Please design the base body of a small vibration robot; we need 20 a year. Take the middle of its underside as datum.

- Sixteen bought spring contacts press in from below, each barbed for a 1.7 mm hole. They stand in two rows 7.62 mm apart, eight to a row at 2.54 mm pitch, centred on the datum.
- Each contact has a U-shaped shoulder, 1.7 mm along the row and 2.0 mm across, which seats 0.4 mm up and must not turn.
- A socket 20.6 x 11 mm and 3.4 mm high is glued on top. Its tails reach 2.5 mm down into the contacts.
- A motor holder is glued to each flank of the pair, with its flat base from 0.6 to 6.0 mm above the datum.
- A 0.8 mm insulated wire passes down through the body on the centre line, 6.4 mm behind the datum.

Each contact carries a leg that can load it with 24 N mm. The legs are soldered with the contacts in place.

Soldering heat, glue and sixteen press fits point to phenolic laminate, and twenty a year to milling. The outline follows the socket above, 20.6 x 11 mm. At 3.2 mm thick, the body takes the 2.5 mm tails and makes a 6.6 mm flank with the socket, enough for the motor holder.

Around each 1.7 mm hole I cut a mouth 1.8 x 2.9 mm and 0.4 mm deep. Its floor stops the contact. Its sides leave 0.05 mm each way along the row, so the contact can't turn. Inside corners are 0.6 mm, for a round cutter, and 0.74 mm ribs remain between mouths. Everything that places a leg is cut in one set-up, so the legs line up.

The top is hollowed 2 mm deep over 18 x 4.6 mm, which leaves 0.66 mm of wall beside the holes and a floor of 0.75 mm at its thinnest. The wire drops through a 2.2 mm hole; a second one mirrors it at the front. The underside also has a shallow lane with a land, a panel and three round marks.

The model, in build123d:

```python
"""Chassis."""

from build123d import *

PITCH = 2.54
ROW_Y = 7.62 / 2
POSITIONS = 8
BODY_L, BODY_W, BODY_R = 20.6, 11, 0.3
CHASSIS_H = 3.2
INSIDE_R = 0.6
HOLE_D, HOLE_X = 2.2, 6.4
LANE_W, LANE_DEEP, LAND_L = 4.2, 0.15, 2.8  # the land crosses the whole lane
PANEL_L, PANEL_W, PANEL_DEEP, PANEL_X = 5, 3.6, 0.35, 0.4
MARK_D, MARK_DEEP, MARK_X, MARK_Y, PANEL_MARK_D = 1.2, 0.1, 9.4, 1.3, 1.6
MOUTH_L, MOUTH_W, MOUTH_DEEP, MOUTH_Y = 1.8, 2.9, 0.4, 3.75
CLIP_HOLE_D = 1.7
RECESS_L, RECESS_W, RECESS_DEEP, RECESS_R = 18, 4.6, 2, 1.8  # in its top
LAND_X = PANEL_X - (PANEL_L + LAND_L) / 2
STANDING = (Align.CENTER, Align.CENTER, Align.MIN)

with BuildPart() as chassis:
    with BuildSketch():
        RectangleRounded(BODY_L, BODY_W, BODY_R)
    extrude(amount=CHASSIS_H)
    # For each leg a mouth, with ribs between; its floor stops the clip, and its sides keep it from turning
    with BuildSketch(), GridLocations(PITCH, 2 * MOUTH_Y, POSITIONS, 2):
        RectangleRounded(MOUTH_L, MOUTH_W, INSIDE_R)
    extrude(amount=MOUTH_DEEP, mode=Mode.SUBTRACT)
    with GridLocations(PITCH, 2 * ROW_Y, POSITIONS, 2):
        Hole(CLIP_HOLE_D / 2)
    # A sunk lane between the rows, with a land, a panel and three round marks
    with BuildSketch(), Locations((LAND_X, 0)), GridLocations(BODY_L + LAND_L, 0, 2, 1):
        RectangleRounded(BODY_L, LANE_W, INSIDE_R)
    extrude(amount=LANE_DEEP, mode=Mode.SUBTRACT)
    with BuildSketch(), Locations((PANEL_X, 0)):
        RectangleRounded(PANEL_L, PANEL_W, INSIDE_R)
    extrude(amount=PANEL_DEEP, mode=Mode.SUBTRACT)
    Cylinder(PANEL_MARK_D / 2, PANEL_DEEP + MARK_DEEP, align=STANDING, mode=Mode.SUBTRACT)
    with Locations((-MARK_X, 0)), GridLocations(0, 2 * MARK_Y, 1, 2):
        Cylinder(MARK_D / 2, LANE_DEEP + MARK_DEEP, align=STANDING, mode=Mode.SUBTRACT)
    with BuildSketch(Plane.XY.offset(CHASSIS_H)):
        RectangleRounded(RECESS_L, RECESS_W, RECESS_R)
    extrude(amount=-RECESS_DEEP, mode=Mode.SUBTRACT)
    with GridLocations(2 * HOLE_X, 0, 2, 1):
        Hole(HOLE_D / 2)

result = chassis.part
```
